A robot's wheel shaft is built round a steel core, and this piece forms its inboard end. Measure in mm inboard from the face of a gear that idles on the core.

- Keep that gear from sliding inboard, with about 0.15 of play.
- A crown gear's edge passes 3.0 from the shaft's axis, between 0.7 and 3.3.
- Run in a 5.6 hole in the gearbox wall, from 7.0 to 8.4, under up to 8 N at up to 225 rpm.
- Hold the core, which is 2 across and ends at 13. Its last 4 are 1.7 across with a knurl.
- Carry and turn a light toothed disc at 14.4 to 17.4, with a bore 5.37 across and flats 3.57 apart.
- 10,000 a year; greased inside the gearbox.

One nylon moulding does four jobs along its length: spacer, thrust collar, journal and drive for the disc.

The first part is a sleeve at most 4.4 mm across. It has to be slim, because the crown gear's edge passes 3.0 mm from the axis; 0.8 mm remains. The sleeve stops 0.15 mm from the idling gear and so replaces a clip.

A 7 mm collar, 1.2 mm thick, bears on the gearbox wall with 0.15 mm of play. The journal behind it is 5.4 mm across. At 8 N on 1.4 mm of wall it sees about 1 MPa, so it needs no separate bush.

The end has two flats 3.6 mm apart, a light press in the disc. Slides form journal and flats without draft.

The core presses into a stepped seat that grips its full diameter as well as the knurl. The bore through the sleeve is at least 2.3 mm, so the core enters freely and is pressed only over its last 7 mm.

The model, in build123d:

```python
"""Inner stub. The inboard end of the output shaft; its sleeve holds the second gear, which idles on the core, in place.

z points inboard from the middle of the gearbox; the gear's face, from which the brief measures, lies at z = 1.
"""

import math
from build123d import *

ON_BASE = (Align.CENTER, Align.CENTER, Align.MIN)
SIDES = (-1, 1)  # the two flats
GEARBOX_W = 18.8
FLOOR_WALL = 1.4
CORE_DRAFT = 0.6
ROOM_Z = GEARBOX_W / 2 - FLOOR_WALL
PIN_D = 2
CORE_L = 28
CORE_GRIP = 7
END_PLAY = 0.15
LEAD_IN = 0.3
PIN_PRESS = 0.02
CORE_RELIEF_D = 2.3
CORE_END_D, CORE_KNURL_L, CORE_STEP_L = 1.7, 4, 0.4  # the knurl's crests rise to 1.95, and pass the second gear's bore untouched
SECOND_Z = -1
SHAFT_D, SHAFT_FLATS, SHAFT_TIP_Z, SHAFT_SHOULDER_Z = 5.4, 3.6, 18.4, 11
COLLAR_D, COLLAR_T, SLEEVE_D = 7, 1.2, 4.4


def slope(angle):
    return math.tan(math.radians(angle))


def shaft_end(inner_z):
    """Collar, journal and flatted end along +z; inner_z is the collar's inner face."""
    with BuildPart() as end:
        with Locations((0, 0, inner_z)):
            Cylinder(SHAFT_D / 2, SHAFT_TIP_Z - inner_z, align=ON_BASE)
            Cylinder(COLLAR_D / 2, ROOM_Z - END_PLAY - inner_z, align=ON_BASE)
        with Locations([(0, side * (SHAFT_FLATS + SHAFT_D) / 2, SHAFT_SHOULDER_Z) for side in SIDES]):
            Box(SHAFT_D, SHAFT_D, SHAFT_TIP_Z, align=ON_BASE, mode=Mode.SUBTRACT)
        chamfer(end.edges().group_by(Axis.Z)[-1], LEAD_IN)
    return end.part


def core_seat(mouth_z):
    """The stepped press seat of the output core, behind a relief and a lead-in."""
    grip_z, knurl_z = CORE_L / 2 - CORE_GRIP, CORE_L / 2 - CORE_KNURL_L
    with BuildPart() as seat:
        with BuildSketch(Plane.XZ):
            grip_r, knurl_r, relief_r = (PIN_D - PIN_PRESS) / 2, (CORE_END_D - PIN_PRESS) / 2, CORE_RELIEF_D / 2
            Polygon((0, mouth_z), (relief_r + (grip_z - mouth_z) * slope(CORE_DRAFT), mouth_z), (relief_r, grip_z - LEAD_IN), (grip_r, grip_z),
                    (grip_r, knurl_z - CORE_STEP_L), (knurl_r, knurl_z), (knurl_r, CORE_L / 2), (0, CORE_L / 2), align=None)
        revolve(axis=Axis.Z)
    return seat.part


collar_z, mouth_z = ROOM_Z - END_PLAY - COLLAR_T, END_PLAY - SECOND_Z
with BuildPart() as stub:
    add(shaft_end(collar_z))
    with Locations((0, 0, mouth_z)):
        Cone(SLEEVE_D / 2 - 0.1, SLEEVE_D / 2, collar_z - mouth_z, align=ON_BASE)
    add(core_seat(mouth_z), mode=Mode.SUBTRACT)

result = stub.part
```
